Two copper cables of 600 kcmil (304 mm² each) must be clamped to the end of a flat bar, 400 A from each. The left and right phases mirror each other, and one part should suit both: 2,000 a year.

Datum is the bar's end, its outer face and its mid-height, in mm.

- The bar stands on edge, 80 high. It is flat for 79 from its end, with two M12 bolts at 60, ±22.2 in height.
- The cables arrive at the bar's end, in line with it. They are tightened from the side away from the bar, to 42 N m. The box wall there is at least 123 from the bar's face.
- An insulating brace lies 42 below mid-height. Its M6 screws enter from below, 38 from the bar's end, at 8 and 37 out from the bar's face.

A fault pushes the lug sideways with up to 3 kN by estimate, which the brace must take. The cables weigh 100 N.

One L-shaped extrusion gives a thick block for the cables and a thin tang for the bolts. It is sawn off 84 high, drilled, tapped and tinned. 6061-T6 conducts well enough and holds threads.

Stranded at about 76% fill, the cable is √(4 x 304 / (π x 0.76)) = 22.6 across, so the barrels are 24. They are 32 deep and lie one above the other, 40 apart, which leaves 16 of metal between them.

An M20 set screw presses on each cable from the outer face. At 42 N m it gives about 42 / (0.2 x 0.020) = 10.5 kN, carried by 18 of thread.

The tang is 10 thick. Beside its two 14.3 holes, 554 mm² remain, or 1.4 A/mm² at 800 A. The lug is 76 long and so stays on the bar's flat.

Both ends have the two M6 holes for the brace, tapped 14 deep behind the barrels. The lug can thus stand on either end, and one part serves left and right.

The part in build123d (millimetres):

```python
"""Phase lug. The lug of an outer phase; the left one stands on its other end."""

from build123d import *

NEMA_PITCH, NEMA_HOLE = 44.45, 14.3  # NEMA two-hole pad
LUG_W, LUG_L, LUG_H, TANG_T, TANG_L = 45, 44, 84, 10, 32
LUG_R, LUG_CHAMFER = 1.5, 1  # corners of the extrusion, and lead-in of the barrels
LUG_BOLT_Y = 60  # from the lug's mouth
BARREL_D, BARREL_X, BARREL_Z, BARREL_DEPTH = 24, 15, 20, 32  # two cables to 600 kcmil
LUG_SCREW_D = 20
LUG_SCREW_Y = 17
BRACE_SCREW_XS, BRACE_SCREW_Y = (8, 37), 38  # from a lug's seat and mouth
BRACE_THREAD = 6
BRACE_PITCH = 1
BRACE_TAPPED = 14
BRACE_DRILLED = 17
SIDES = (-1, 1)


def across(y=0):
    """The plane square to the y axis at y; its sketch axes are x and z, and it faces -y."""
    return Plane.XZ.offset(-y)


def drill(plane, spots, diameter, depth):
    """Holes square to the plane, reaching depth to both sides of it."""
    with BuildSketch(plane) as holes:
        with Locations(*spots):
            Circle(diameter / 2)
    extrude(holes.sketch, depth, both=True, mode=Mode.SUBTRACT)


def nema_holes(end):
    return [(end + LUG_BOLT_Y, s * NEMA_PITCH / 2) for s in SIDES]


def lug_section(width, length, tang_t, tang_l):
    """An L-shaped extrusion: its seat is x = 0, its mouth y = 0, and the tang points to +y."""
    with BuildSketch() as section:
        Polygon((0, 0), (width, 0), (width, length), (tang_t, length), (tang_t, length + tang_l), (0, length + tang_l), align=None)
        fillet(section.vertices(), LUG_R)
    return section.sketch


def barrels(spots, diameter, depth):
    """Flat-bottomed bores with a lead-in, from the lug's mouth."""
    with Locations(*[across() * Location(spot) for spot in spots]):
        CounterSinkHole(diameter / 2, diameter / 2 + LUG_CHAMFER, depth, counter_sink_angle=90)


barrel_x = BARREL_X
screw_face = LUG_W
feet = SIDES

braced = [(x, BRACE_SCREW_Y) for x in BRACE_SCREW_XS]
with BuildPart() as lug:
    extrude(lug_section(LUG_W, LUG_L, TANG_T, TANG_L), LUG_H / 2, both=True)
    barrels([(barrel_x, s * BARREL_Z) for s in SIDES], BARREL_D, BARREL_DEPTH)
    drill(Plane.YZ.offset(screw_face), [(LUG_SCREW_Y, s * BARREL_Z) for s in SIDES], LUG_SCREW_D, abs(screw_face - barrel_x))  # tapped M20
    drill(Plane.YZ, nema_holes(0), NEMA_HOLE, TANG_T)
    for s in feet:
        drill(Plane.XY.offset(s * LUG_H / 2), braced, BRACE_THREAD - BRACE_PITCH, BRACE_DRILLED)
        drill(Plane.XY.offset(s * LUG_H / 2), braced, BRACE_THREAD, BRACE_TAPPED)  # tapped M6

result = lug.part
```
